Needed: a removable cover for the battery box on a stair climber's mast, 300 a year. It keeps rain and hands off the terminals and is taken off to change batteries.

Datum: the box's back plane, its middle, and the top of its floor.
- The bay inside is 158 mm wide. It has M4 threads in both sides, 43 mm from the back, at heights of 235 and 400 mm.
- The floor's rim is 160.8 mm wide and 123 mm deep, with its outer corners cut by 21 mm at 45 degrees.
- A control panel closes the top, with its upper face at 425 mm. It reaches 121.3 mm from the back and stays on when the cover comes off.
- A lock with a 12 mm barrel passes through the front, 35 mm to the left of the middle as you face the cover, at 215 mm.
- The machine is knocked about in vans and on stairs.

The cover is lifted off often and gets hit, so it should be light, stiff and free of sharp corners. I cut and bend it from 1.2 mm 5052, which doesn't rust at scratches.

The section follows the floor: a front, two slanted corners and two sides, made with four 45 degree bends. The slants blunt the corners and stiffen a tall, thin sheet. Inside, it is 158.4 mm wide, so it slides over the bay with 0.2 mm a side. The sides stop 4 mm short of the back plane. Their four free corners are rounded to 5 mm, because square ones can cut a hand when the cover is lifted off.

It is 427 mm high and stands 2 mm above the control panel, which hides the panel's edge. But this lip holds water on the panel, and an open gap round the panel, 0.5 mm at the front, 0.7 mm at the sides and up to 1.1 mm at the slants, lets it run down inside the box. So I close the gap with self-adhesive EPDM foam tape, 6 x 1.5 mm, inside the top edge of the front, both slants and both sides. The panel's edge presses into it by at least 1.5 - 1.1 = 0.4 mm. Along the sides, the tape is trimmed to 4 mm wide, flush with the top, so that it isn't pinched against the bay, and its ends follow the rounded corners. Spring the sides apart a little whenever the cover goes on or off, or the panel's edge drags the tape loose. Four 4.5 mm holes in the sides take M4 screws, and a 13 mm hole in the front clears the lock's barrel. There is no top or bottom flange, so the cover pulls straight off to the rear.

The part in CadQuery (millimetres):

```python
"""Battery cover. Here the box's back plane is y = -78 and the top of its floor z = 275; y points to the rear, and x to the left as you face the cover."""

import cadquery as cq

SQ30 = (30, 30, 2)
SHEET = 2
BOX_T = 1.2
CLEAR = {3: 3.4, 4: 4.5, 5: 5.5, 6: 6.6, 8: 8.5, 10: 10.5, 12: 12.5}  # clearance holes
COVER_PLAY = 0.2
MAST_FRONT = -110
GUIDE_Y = MAST_FRONT + SHEET + SQ30[1] / 2
BAY_BACK = GUIDE_Y + SQ30[1] / 2
BAY_HALF = 79
BAY_FOOT = 275
BAY_TOP = 700
BOX_REAR, BOX_CORNER = 45, 21
BATTERY = (151, 95, 98)  # 12 V 12 Ah block, lying with its terminals to the rear
FOAM_ROOM = 4
SHELF_Z = BAY_FOOT + 2 * BATTERY[2] + FOAM_ROOM
STRAP_Z = SHELF_Z + 15
LOCK_X = 35
BOX_SCREWS = [(-35, 510), (-35, 675)]

BOX_HALF = BAY_HALF + COVER_PLAY + BOX_T

height = BAY_TOP + 2 - BAY_FOOT  # foam tape inside the top edge seals against the control panel
front = BAY_BACK + 4


def outline(front):
    """The cover's outer outline, seen from above, with sharp bends and its open side at y = front."""
    return (
        cq.Workplane("XY", origin=(0, 0, BAY_FOOT))
        .polyline([
            (BOX_HALF, front),
            (BOX_HALF, BOX_REAR - BOX_CORNER),
            (BOX_HALF - BOX_CORNER, BOX_REAR),
            (BOX_CORNER - BOX_HALF, BOX_REAR),
            (-BOX_HALF, BOX_REAR - BOX_CORNER),
            (-BOX_HALF, front),
        ])
        .close()
    )


outside = outline(front).extrude(height).edges("|Z and (not <Y)").fillet(2 * BOX_T)
inside = (
    outline(front - BOX_T)
    .offset2D(-BOX_T)
    .extrude(height)
    .edges("|Z and (not <Y)")
    .fillet(BOX_T)
)
cover = outside.cut(inside)
cover = cover.edges("|X and <Y").fillet(5)  # the sides' free corners, which hands meet

lock_hole = (
    cq.Workplane("XZ", origin=(0, BOX_REAR, 0))
    .center(LOCK_X, STRAP_Z)
    .circle(13 / 2)
    .extrude(BOX_T)
)
screw_holes = (
    cq.Workplane("YZ")
    .pushPoints(BOX_SCREWS)
    .circle(CLEAR[4] / 2)
    .extrude(BOX_HALF + 1, both=True)
)

result = cover.cut(lock_hole).cut(screw_holes)
```
